- Outer edge of the low side guard on a driverless pallet stacker, one on each side, so 300 a year.
- It is fixed under a level steel shelf, 4 mm thick, along the shelf's outer edge.
- Datum: the shelf's front end. The shelf is 650 long, and its first 163 mm stand free of the truck, only 77 wide.
- A person may step on that free end with 800 N.
- Walls, pallets and shins touch the edge, so it must be blunt.
- Screws for a sensor come up through the shelf at 581 and 631, 25 inside its edge.
- The truck's width limit leaves 70 mm outside the shelf's edge.
- Indoors, painted.

The step on the free end decides this part. 800 N at 163 mm is 130 N m. The shelf alone, 77 x 4 mm, would see 635 MPa and fold. A tube of 34 x 2 mm has a section modulus of 1,520 mm³ and takes the whole moment at 86 MPa, so mild steel is enough.

A round tube also gives the blunt edge. Its middle lies under the shelf's edge, so 17 mm of it stands outside and meets a wall or a shin before the sheet does. That is well within the 70 mm allowed.

It is stock tube, sawn to 568 mm and welded along the shelf from the front end. It stops 13 mm before the first sensor screw. Its ends are square, with the edges broken by 0.3, and the plain 30 mm bore takes standard soft plugs. No bend or hole is needed.

CAD program (CadQuery, mm):

```python
"""Guard rail, drawn upright: z = 0 is its front end, which lies at the shelf's front end. GUARD_X0 and GUARD_X1 are its two ends, measured along the truck from the steering axis."""

import cadquery as cq

EDGE_BREAK = 0.3  # on the sawn ends, outside and in the bore; brushed by hand
GUARD_X0 = -88
GUARD_X1 = 480
GUARD_D = 34
GUARD_WALL = 2


def sleeve(outside, bore, length):
    return cq.Workplane("XY").circle(outside / 2).circle(bore / 2).extrude(length)


def make_guard_rail():
    rail = sleeve(GUARD_D, GUARD_D - 2 * GUARD_WALL, GUARD_X1 - GUARD_X0)
    return rail.edges("%CIRCLE").chamfer(EDGE_BREAK)


result = make_guard_rail()
```
